In the hub of a robotic mower's drive wheel, three acetal planets of 33 teeth (module 1, 20°, 8 mm wide) turn on fixed pins 25.5 mm from the axis and drive this internal gear, which turns the die-cast aluminium hub shell with up to 9 N·m, greased and sealed, at up to 60 °C. The shell offers a bore of 93.0 mm with a wall of about 4.2 mm, ending at a shoulder that is the datum; the planets run from 0 to 8 mm from it, and the bore is free to 9.3 mm. With two in each machine, 60,000 are needed a year.

Planets of 33 teeth on a 25.5 mm radius call for 2 × 25.5 + 33 = 84 teeth. Each planet pushes with 9,000 / 42 / 3 = 71 N, little for steel. Pressing and sintering forms all the teeth in one stroke, which suits 60,000 a year; broaching would cut away metal for the same result.

The ring is 8.8 mm wide, so the planets run on full teeth. No key or screw holds it: the outside is ground to 93.1 mm and pressed into the 93.0 mm bore. With 3.3 mm of steel behind the teeth that gives about 4 MPa, and at a friction of 0.12 it holds some 55 N·m. At 60 °C the aluminium grows away by about 0.04 mm, and more than half the grip remains. A 0.3 mm chamfer leads the ring in. The teeth are made 0.16 mm thin for play, because acetal swells.

The part in FreeCAD (millimetres):

```python
"""Ring gear. z runs outward along the axle from the mower's centre line: the shell's shoulder is at z = 180.3, and the brief's distances from it count toward lower z."""

import math
import FreeCAD as App
import Part
from FreeCAD import Vector

MODULE = 1
ANNULUS = 84
BACKLASH = 0.16
GEAR_Y = (172, 180.3)
ANNULUS_D = 93
RING_SEAT_D, RING_Y = ANNULUS_D + 0.1, (GEAR_Y[0] - 0.5, GEAR_Y[1])


def polar(r, degrees):
    return Vector(r * math.cos(math.radians(degrees)), r * math.sin(math.radians(degrees)), 0)


def gear_outline(teeth, tip, root, thicker):
    """Involute teeth of 20 degrees, one of them on +x."""
    pitch = MODULE * teeth / 2
    base = pitch * math.cos(math.radians(20))
    involute = lambda r: math.degrees(math.sqrt(r * r - base * base) / base - math.acos(base / r))
    half = lambda r: math.degrees((math.pi * MODULE / 2 + thicker) / 2 / pitch) + involute(pitch) - involute(max(r, base))
    radii, edges = (pitch - root, pitch - root / 4, pitch + tip), []
    for k in range(teeth):
        a = k * 360 / teeth
        rising, falling = ([polar(r, a + side * half(r)) for r in radii] for side in (-1, 1))
        edges += [Part.Arc(*rising).toShape(),
                  Part.LineSegment(rising[2], falling[2]).toShape(),
                  Part.Arc(*falling[::-1]).toShape(),
                  Part.LineSegment(falling[0], polar(radii[0], a + 360 / teeth - half(radii[0]))).toShape()]
    return Part.Face(Part.Wire(edges))


def annulus_gaps():
    return gear_outline(ANNULUS, 1.25 * MODULE, 0.8 * MODULE, BACKLASH)


r, (low, high) = RING_SEAT_D / 2, RING_Y
ring = Part.makeCylinder(r, high - low, Vector(0, 0, low))
ring = ring.makeChamfer(0.3, [e for e in ring.Edges if abs(e.CenterOfMass.z - high) < 0.01])
ring = ring.cut(annulus_gaps().translated(Vector(0, 0, low)).extrude(Vector(0, 0, high - low)))

result = ring
Part.show(result)
```
